This is the handle of a handheld bone saw, whose blade is steered by three actuators standing in the handle's top. Sizes are in mm; heights count from the rubber boot's lower band, x rearward. The boot's collar fits round a rounded triangle: corner centres x -23.5, y ±17, radius 18, and x 29.5, y ±2, radius 13. The actuators need room 66 wide by 80 long at height -4, shrinking to 33 by 43 at -40, where their base stands on three M3 screws (x -12, y ±11.8; x 5, y 0) and two 3 mm dowels (x 2, y ±9) and brings 8 N·m. The base's 8 mm guide shaft sinks through the floor to height -51, between x -20 and -9, and the boot's air must pass the floor to reach the vent. An 8 mm trigger stem slides 5 along x at height -19.5; its magnet is read from inside the dry room. A plate 25.5 wide by 24.5 high, on two M2 screws (y ±9.3, height -12), keeps the stem in by its cross pin, 2 by 12. A vent frame, 40 by 32, closes the lower end, held by a butt plate on two M2 screws (x -24.1 and 23.1, y 0). Gloved hands, washing, steam at 134 °C; 400 a year.

The handle must be stiff, light and closed against water, so I mill it from a block of aluminium 6061 and anodise it. At 400 a year a casting die would not pay.

The upper room goes down in nine flat steps that follow the actuators' sweep, each open to an end mill from above. A bulkhead 15 mm thick, from -40 to -55, takes the base's screws from below. Under it the handle is hollow from the other end, and an undercut thins the front wall to between 2.5 and 3 mm to save weight.

Where the fingers close, the section is 37 mm wide and 47 to 52 mm deep, with a shallow flute down each rear flank. The trigger's bore is blind and stops 1 mm short of the upper room, so the magnet is read through a closed wall. Two 3 mm ports let that bore be washed and drained. The boot's spigot has a 1 mm lead-in and a groove 0.25 mm deep for the collar's bead.

The part in FreeCAD (millimetres):

```python
"""Grip."""

import math
import FreeCAD as App
import Part
from FreeCAD import Vector

UP = Vector(0, 0, 1)
DOWN = Vector(0, 0, -1)
AFT = Vector(1, 0, 0)
SIDES = (-1, 1)
SLIP = 0.02
LEAD_IN = 0.3
PITCH = {2: 0.4, 2.5: 0.45, 3: 0.5, 4: 0.7, 5: 0.8}
CORE = {2: 1.6, 2.5: 2.05, 3: 2.5, 4: 3.3, 5: 4.2}
CLEAR = {2: 2.4, 2.5: 2.9, 3: 3.4, 4: 4.5, 5: 5.5}
PIN = 3  # ISO 2338
MOUTH = (-23.5, 17, 22, 29.5, 2, 17)
BUTT = (-15, 6.5, 12, 14, 6.5, 12)
LIP_T = 0.8
SPIGOT_INSET = 4
SPIGOT_LEAD = 1
BEAD_AT = 1.3
BEAD_W = 1.85
BEAD_SEAT = 0.25
GRIP_ROWS = [
    (-LIP_T, MOUTH), (-6, (-22.5, 15.5, 20, 25, 2, 16.5)), (-12, (-20.5, 13, 17.5, 19.5, 2, 16)), (-20, (-17.5, 10, 15, 13, 2.5, 15.5)),
    (-29, (-16, 7.5, 13, 7.5, 3, 15)), (-39, (-15.5, 6.5, 12.2, 4.5, 3, 15)), (-50, (-15.5, 6.5, 12, 4.3, 3, 15)), (-61, (-15.5, 6.5, 12, 6, 3, 15)),
    (-72, (-15.5, 6.5, 12, 7.6, 3.2, 15)), (-83, (-15.5, 6.5, 12, 8.9, 3.4, 15)), (-94, (-15.5, 6.5, 12, 9.7, 3.5, 15)), (-105, (-15.4, 6.5, 12, 10, 3.5, 15)),
    (-116, (-15.2, 6.5, 12, 9.7, 3.5, 15)),
]
HEEL_Z = -122
BUTT_Z = -133
BUTT_BEVEL = 0.6
GRIP_SPIGOT = 4
FLUTE_R, FLUTE = 12, [(15.6, 28, -54), (22, 27.6, -111)]  # radius and ends of the shallow flute down each rear flank
GRIP_ROOMS = [  # floor and outline of each step of the room for the actuators
    (-4, (-23.5, 17, 16, 29.5, 2, 11)), (-7, (-22.5, 15.5, 16, 26, 2, 12.2)), (-10, (-21, 14, 15.8, 21.5, 2, 13.5)), (-13.5, (-20, 12.5, 14.8, 18.5, 2, 14)),
    (-17, (-15.5, 14.5, 10, 15.8, 2.3, 13.7)), (-19, (-15.5, 12.5, 10, 14, 2.5, 13.5)), (-22.5, (-15.5, 11, 10, 11.5, 2.8, 13.2)), (-30, (-15.5, 8, 10, 7.2, 3, 13)),
    (-40, (-15.5, 6.5, 10, 4.5, 3, 13)),
]
HANDLE_ROOMS = [(-55, (-11.5, 7, 9, 4.3, 3.3, 12.6)), (-84, (-11.5, 7, 9.2, 6.8, 3.5, 12.7))]  # roof and outline
HANDLE_POCKET = (-15, 31.6, 19, -124, -60)  # x, width, length, floor and roof of an undercut that saves weight
BULKHEAD_Z = HANDLE_ROOMS[0][0]
FLOOR_Z = GRIP_ROOMS[-1][0]
BASE_SCREWS, BASE_DOWELS, BREATHER = [(-12, -11.8), (-12, 11.8), (5, 0)], [(2, -9), (2, 9)], (-11, 0, 22, 17)
BUTT_SCREWS = [(-24.1, 0), (23.1, 0)]
TRIGGER_Z, TRIGGER_STROKE, STEM_D = -19.5, 5, 8
PAD_BLEND, BEZEL_H = 2.5, 2  # a ball mill leaves the blend
PAD_X = -44
PAD = (30, -5.5, -35.5, 6, 11)
PLATE = (25.5, -8, -32.5, 4, 9)
PLATE_SCREWS = [(side * 9.3, -12) for side in SIDES]
STEM_BORE_X = -26.5
CROSS_PIN = (2, 12)
FLUSH_D = 3
FLUSH_PORTS = (-40, -32.5)


def joined(arcs):
    """A face bounded by three-point arcs and the lines between them."""
    edges = []
    for a, b in zip(arcs, arcs[1:] + arcs[:1]):
        edges += [Part.Arc(*a).toShape(), Part.LineSegment(a[2], b[0]).toShape()]
    return Part.Face(Part.Wire(edges))


def outline(sizes, inset=0, z=0):
    """Four round corners joined by tangents, symmetric about the centre plane."""
    xf, yf, rf, xr, yr, rr = sizes
    rf, rr = rf - inset, rr - inset
    side = math.atan2(yf - yr, xr - xf) + math.asin((rf - rr) / math.hypot(xr - xf, yf - yr))
    arc = lambda x, y, r, a, b, s: [Vector(x + r * math.sin(t), s * (y + r * math.cos(t)), z) for t in (a, (a + b) / 2, b)]
    return joined([arc(xf, yf, rf, -math.pi / 2, side, -1), arc(xr, yr, rr, side, math.pi / 2, -1), arc(xr, yr, rr, math.pi / 2, side, 1), arc(xf, yf, rf, side, -math.pi / 2, 1)])


def shield(x, width, top, bottom, upper, lower, play=0):
    """A rectangle across x with small upper and large lower corners."""
    w, top, bottom = width / 2 + play, top + play, bottom - play
    upper, lower = upper + play, lower + play
    arc = lambda y, z, r, a: [Vector(x, y + r * math.cos(t), z + r * math.sin(t)) for t in (a, a + math.pi / 4, a + math.pi / 2)]
    return joined([
        arc(w - upper, top - upper, upper, 0), arc(upper - w, top - upper, upper, math.pi / 2),
        arc(lower - w, bottom + lower, lower, math.pi), arc(w - lower, bottom + lower, lower, 1.5 * math.pi),
    ])


def slot(start, end, width, sweep):
    """A slot with round ends about two centres, extruded along a vector."""
    along = (end - start).normalize() * (width / 2)
    across = Vector(sweep).normalize().cross(along)
    return joined([[start + across, start - along, start - across], [end - across, end + along, end + across]]).extrude(sweep)


def hole(places, way, *steps, lead=0, point=False):
    """Stepped holes of (diameter, depth), with a lead-in chamfer and, if blind, the drill's point."""
    points, top = [(0, 0), (steps[0][0] + 2 * lead, 0)][: 2 if lead else 1], lead
    for d, depth in steps:
        points, top = points + [(d, top), (d, depth)], depth
    points = points + [(0, top + 0.3 * d * point), (0, 0)]
    holes = []
    for at in places:
        at = Vector(*at)
        section = Part.Face(Part.makePolygon([at + Vector(0, d / 2, 0) + way * h for d, h in points]))
        holes.append(section.revolve(at, way, 360))
    return holes


def tapped(places, way, d, depth):
    """Blind tapped holes, drilled three pitches deeper."""
    return hole(places, way, (d, depth), (CORE[d], depth + 3 * PITCH[d]), point=True)


def rim_at(shape, axis, value):
    """The edges that lie in the plane there."""
    return [e for e in shape.Edges if all(abs(v.Point.dot(axis) - value) < 1e-4 for v in e.Vertexes)]


def boot_spigot(sizes, shoulder, end):
    """The seat of one of the bellows' collars, with a lead-in and a shallow groove for its bead."""
    way = math.copysign(1, end - shoulder)
    spigot = outline(sizes, SPIGOT_INSET, shoulder).extrude(Vector(0, 0, end - shoulder))
    spigot = spigot.makeChamfer(SPIGOT_LEAD, rim_at(spigot, UP, end))
    groove_z = shoulder + way * BEAD_AT
    groove = outline(sizes, z=groove_z).extrude(Vector(0, 0, way * BEAD_W))
    groove = groove.cut(outline(sizes, SPIGOT_INSET + BEAD_SEAT, groove_z).extrude(Vector(0, 0, way * BEAD_W)))
    return spigot.cut(groove)


grip = Part.makeLoft([outline(sizes, z=z).OuterWire for z, sizes in GRIP_ROWS], True, False, False, 8)

# Trigger pad, blended into the front of the grip
face_x = PAD_X - BEZEL_H
pad_root = GRIP_ROOMS[-1][1][0]
pad = shield(pad_root, *PAD).extrude(Vector(face_x - 5 - pad_root, 0, 0))
grip = grip.fuse(pad).removeSplitter()
blend = [e for e in grip.Edges if all(v.X > face_x and PAD[2] - 0.01 < v.Z < PAD[1] + 0.01 for v in e.Vertexes)]
grip = grip.makeFillet(PAD_BLEND, blend)
grip = grip.cut(Part.makeBox(-PAD_X, -2 * PAD_X, -PAD_X, Vector(face_x + PAD_X, PAD_X, PAD_X)))
grip = grip.makeFillet(1, [e for e in rim_at(grip, AFT, face_x) if e.CenterOfMass.z < TRIGGER_Z])
grip = grip.cut(shield(PAD_X, *PLATE, play=0.25).extrude(Vector(-BEZEL_H, 0, 0)))

# Butt
heel = [outline(GRIP_ROWS[-1][1], z=GRIP_ROWS[-1][0]), outline(BUTT, z=HEEL_Z), outline(BUTT, z=BUTT_Z)]
grip = grip.fuse(Part.makeLoft([face.OuterWire for face in heel], True, True)).removeSplitter()
grip = grip.makeChamfer(BUTT_BEVEL, rim_at(grip, UP, BUTT_Z))

for side in SIDES:
    start, end = [Vector(x, side * y, z) for x, y, z in FLUTE]
    along = (end - start).normalize()
    out = AFT.cross(along).normalize() * side
    diagonal = FLUTE_R / math.sqrt(2)
    flute = joined([
        [end + along * FLUTE_R, end + (along + out) * diagonal, end + out * FLUTE_R],
        [start + out * FLUTE_R, start + (out - along) * diagonal, start - along * FLUTE_R],
    ])
    grip = grip.cut(flute.revolve(start, along, 360))

grip = grip.fuse(boot_spigot(MOUTH, -LIP_T, GRIP_SPIGOT)).removeSplitter()

# Rooms
for floor, sizes in GRIP_ROOMS:
    grip = grip.cut(outline(sizes, z=floor).extrude(Vector(0, 0, GRIP_SPIGOT - floor))).removeSplitter()
for roof, sizes in HANDLE_ROOMS:
    grip = grip.cut(outline(sizes, z=BUTT_Z).extrude(Vector(0, 0, roof - BUTT_Z))).removeSplitter()
bottom = min(grip.Faces, key=lambda f: f.CenterOfMass.z)
grip = grip.makeChamfer(LEAD_IN, min(bottom.Wires, key=lambda w: w.BoundBox.XLength).Edges)
pocket_x, width, length, floor, roof = HANDLE_POCKET
half = (width - length) / 2
grip = grip.cut(slot(Vector(pocket_x, -half, floor), Vector(pocket_x, half, floor), length, Vector(0, 0, roof - floor)))

# Holes in the butt and the bulkhead
grip = grip.cut(tapped([(x, y, BUTT_Z) for x, y in BUTT_SCREWS], UP, 2, 5.5))
grip = grip.cut(hole([(x, y, FLOOR_Z) for x, y in BASE_SCREWS], DOWN, (CLEAR[3], FLOOR_Z - BULKHEAD_Z)))
x, y, length, width = BREATHER
half = (length - width) / 2
grip = grip.cut(slot(Vector(x - half, y, BULKHEAD_Z), Vector(x + half, y, BULKHEAD_Z), width, Vector(0, 0, FLOOR_Z - BULKHEAD_Z)))
grip = grip.cut(hole([(x, y, FLOOR_Z) for x, y in BASE_DOWELS], DOWN, (PIN + SLIP, FLOOR_Z - BULKHEAD_Z)))

# Trigger stem, its cross pin, the plate's screws and the flush ports
grip = grip.cut(hole([(PAD_X, 0, TRIGGER_Z)], AFT, (STEM_D + 0.2, STEM_BORE_X - PAD_X), lead=LEAD_IN))
length, width = CROSS_PIN[1] + 2.6, CROSS_PIN[0] + 0.5
half = (length - width) / 2
grip = grip.cut(slot(Vector(PAD_X, -half, TRIGGER_Z), Vector(PAD_X, half, TRIGGER_Z), width, Vector(TRIGGER_STROKE + CROSS_PIN[0] + 0.5, 0, 0)))
grip = grip.cut(tapped([(PAD_X, y, z) for y, z in PLATE_SCREWS], AFT, 2, 4.5))
grip = grip.cut(hole([(x, 0, TRIGGER_Z) for x in FLUSH_PORTS], DOWN, (FLUSH_D, TRIGGER_Z - PAD[2])))

result = grip.removeSplitter()
Part.show(result)
```
